- Covers the live line terminals of a three-pole 480 V breaker, between the breaker and a moulded stab base. With the enclosure open, a 12 mm finger must not reach them.
- Datums: the breaker's front face, its line end and its centre pole.
- Breaker: 105 mm wide, 80 mm deep. Terminal pockets run 32 mm in from the line end, at 35 mm pitch. Between them are grooves 5.5 wide and 4 deep, and screw holes for 4.2 mm tapping screws, 9 mm in.
- Three straps, 16 mm wide, leave with their tops 59 mm behind the front face. Their pitch closes from 35 to 25 mm.
- Room: 22 mm beyond the line end, 90 mm behind the front face, and 61 mm either side of centre. The stab base stands just beyond the line end's 22 mm; its body reaches 40 mm to one side of centre and 65 mm to the other.
- When the breaker clears 25 kA, hot gas leaves at the line end. It must not cross between poles or blow toward the operator.
- Bare poles nearer than 25.4 mm need a barrier.
- 2,000 a year.

Hot gas and 480 V call for an insulator that does not melt, so the hood is pressed from glass-filled polyester. All walls point one way and have draft, so the mould opens in a single pull.

The 3 mm roof starts 35 mm in from the line end and covers the terminal pockets completely. The side walls lap the breaker by 10 mm. Two barriers, 3.6 mm thick at the roof and 1.8 mm at their tips, stand in the breaker's grooves and lean inward to 12.5 mm from centre, which keeps them between the closing straps. They are 85 mm deep and so reach well past the straps.

Over the straps the end wall stops at 57 mm, 2 mm above them. Each pole has its own slot there, 8 mm wide, through which gas leaves away from the operator but a 12 mm finger cannot enter. The slots are open at the bottom edge, so they need no side core. Two screws hold the hood on the breaker.

From 40 mm either side of centre out to the side walls, the end wall runs on down to 85 mm. Below 57 mm only the stab base bars the way, and on its short side it ends 40 mm from centre, while the side wall stands 53 mm out. An end wall that stopped at 57 mm there too would leave an opening 13 mm wide and 28 mm high, through which a 12 mm finger can reach the outer terminal.

The part in CadQuery (millimetres):

```python
"""Line shield. A hood that shuts the line terminals in between breaker and stab base; barriers give each pole's arc gas its own duct and vent.

The origin lies on the breaker's front face, at the centre pole and halfway along the breaker, so the line end is at x = 76. +Z points out of the breaker, toward the operator.
"""

from math import radians, tan
import cadquery as cq

PLAY = 0.2
M4_HOLE = 4.5
BREAKER_L = 152
BREAKER_W = 105
POLE_PITCH = 35
POLES = [POLE_PITCH, 0, -POLE_PITCH]
BARRIER_GROOVE = (4, 5.5)
SHIELD_T, SHIELD_WALL, SHIELD_X, SHIELD_LAP, SHIELD_DEPTH, SHIELD_DROP, VENT = 3, 3.6, (41, 97.5), 10, 85, 57, (8, 45)
SHIELD_SCREWS = [(67, s * POLE_PITCH / 2) for s in (1, -1)]
SHIELD_MOUTH = 80  # as far as the stab base's short side bars the way
STAB_PITCH = 25


def window(plane, xs, ys):
    """A rectangle from edge to edge."""
    return cq.Workplane(plane).moveTo(sum(xs) / 2, sum(ys) / 2).rect(abs(xs[1] - xs[0]), abs(ys[1] - ys[0]))


def core_pin(d, depth):
    """A moulded hole, with draft."""
    return cq.Solid.makeCone(d / 2, d / 2 - depth * tan(radians(0.6)), depth, cq.Vector(0, 0, 0), cq.Vector(0, 0, -1))


(start, end), face, half = SHIELD_X, BREAKER_L / 2, SHIELD_WALL / 2
side, tongue = BREAKER_W / 2 + PLAY + half, face - BARRIER_GROOVE[0] + PLAY
up = cq.Plane.named("XY")
down = cq.Plane(origin=(0, 0, 0), xDir=(1, 0, 0), normal=(0, 0, -1))

top = window(up, (start, end), (-side - half, side + half)).extrude(SHIELD_T, taper=1)
walls = (
    window(down, (face - SHIELD_LAP, end), (side - half, side + half))
    .extrude(SHIELD_DEPTH, taper=0.6)
    .mirror("XZ", union=True)
)
barriers = (
    cq.Workplane(down)
    .polyline([
        (tongue, POLE_PITCH / 2 - half),
        (end, STAB_PITCH / 2 - half),
        (end, STAB_PITCH / 2 + half),
        (tongue, POLE_PITCH / 2 + half),
    ])
    .close()
    .extrude(SHIELD_DEPTH, taper=0.6)
    .mirror("XZ", union=True)
)
mouth = (  # lets the straps out; beside it the end wall's corners keep a finger from the terminals
    cq.Workplane("XY", origin=(end, 0, -SHIELD_DEPTH))
    .rect(4 * SHIELD_WALL, SHIELD_MOUTH)
    .extrude(SHIELD_DEPTH - SHIELD_DROP, taper=1)
)
front = (
    window(down, (end - SHIELD_WALL, end), (-side - half / 2, side + half / 2))
    .extrude(SHIELD_DEPTH, taper=0.6)
    .cut(mouth)
)
vents = (
    cq.Workplane("XY", origin=(0, 0, -SHIELD_DROP))
    .pushPoints([(end, z) for z in POLES])
    .rect(4 * SHIELD_WALL, VENT[0])
    .extrude(VENT[1], taper=1)
)
screws = (
    cq.Workplane("XY", origin=(0, 0, SHIELD_T))
    .pushPoints(SHIELD_SCREWS)
    .eachpoint(core_pin(M4_HOLE + PLAY, SHIELD_T))
)

result = top.union(walls).union(barriers).union(front).cut(vents).cut(screws)
```
